Two piezo stacks, each 10 mm square and 11.6 mm apart between centres, push side by side with 3.2 kN in all, and this seat passes their thrust to the moving end of a lens scanner while letting them rock by ±5 mrad over ten million strokes. With y along the scanner and z up from its underside, in mm, the rocking axis is at y = −31.15, z = 7.6; the stacks' end faces, tilted 4.5° upward away from it, start 3.5 mm from that axis, and the seat's back stands against a 0.5 mm shim on a wall at y = −34, in a step open from z = 3.6 to 13.1. The scanner leaves 24 mm of width, and 300 seats are needed a year.

Rocking without play or wear calls for a leaf neck, not a ball or an edge. Foot, neck and shoe are therefore one piece of 17-4PH. Bar is sawn and aged to H900, then the wire cuts the whole outline, which is one section 23.6 mm wide.

The neck is 0.46 mm thick and 1.7 mm long with R0.5 roots. Thrust alone gives 3,200 / (0.46 × 23.6) = 295 MPa. A thicker neck would lower this but bend harder.

The shoe is 10 mm high to match the stacks and wide enough for both, with its face square to their 4.5° tilt. It is thickest behind the middle, where the neck collects the load.

The foot is 1.5 mm thick and 9.4 mm high, so it drops into the step with 0.1 mm to spare and spreads the thrust over the shim.

The model, in build123d:

```python
"""Stack seat. The strut's near shoe and neck, on a foot that stands on a step of the output end."""

from math import atan, cos, sin, tan
from build123d import *

FRONT = 22
BACK = 46.2
RELIEF = 0.3
OUT_WALL, ARM_Y, FIXED_WALL = -34, -32, 12.5
ROOT_R = 0.5
WIRE_R = 0.15
STACK_W = 10
STACK_L = 36
NECK_Z, RISE, NECK_T, NECK_L, SHOE_EDGE = 7.6, 3.4, 0.46, 1.7, 2.3
NECK_Y = ARM_Y + NECK_L / 2
PIVOT_Y = FIXED_WALL - NECK_L / 2
SLOPE = atan(RISE / (PIVOT_Y - NECK_Y))
STRUT_L = RISE / sin(SLOPE)
FOOT_LOW = 3.6
FOOT_TOP = 13
SHIM_T = 0.5
CORE_W = BACK - FRONT - 2 * RELIEF
BOND = 0.04


def strut(along, across, *radius):
    """A place on the strut, from its middle, as (y, z)."""
    return ((NECK_Y + PIVOT_Y) / 2 + along * cos(SLOPE) - across * sin(SLOPE),
            NECK_Z + RISE / 2 + along * sin(SLOPE) + across * cos(SLOPE), *radius)


def shoe(end):
    """The strut's near (-1) or far (1) shoe on its neck, from the neck's lower root round to its upper one."""
    def side(way):
        neck, edge = way * NECK_T / 2, way * STACK_W / 2
        root = end * (FIXED_WALL - ARM_Y) / 2 / cos(SLOPE) + neck * tan(SLOPE)
        return [strut(root, neck, ROOT_R), strut(end * (STRUT_L - NECK_L) / 2, neck, ROOT_R),
                strut(end * (STACK_L / 2 + SHOE_EDGE), edge), strut(end * (STACK_L / 2 + BOND), edge)]
    return side(-1) + side(1)[::-1]


def wire_cut(corners):
    """Corners (y, z, radius); those that name no radius get the wire's."""
    return [(*corner, WIRE_R)[:3] for corner in corners]


SEAT = wire_cut([(OUT_WALL + SHIM_T, FOOT_LOW), (ARM_Y, FOOT_LOW), *shoe(-1), (ARM_Y, FOOT_TOP), (OUT_WALL + SHIM_T, FOOT_TOP)])


def outline(corners):
    """A face from corners with their radii."""
    with BuildSketch() as sketch:
        with BuildLine():
            FilletPolyline([c[:2] for c in corners], radius=[c[2] for c in corners], close=True)
        make_face()
    return sketch.sketch


with BuildPart() as part:
    with BuildSketch(Plane.YZ):
        add(outline(SEAT))
    extrude(amount=CORE_W / 2, both=True)

result = part.part
```
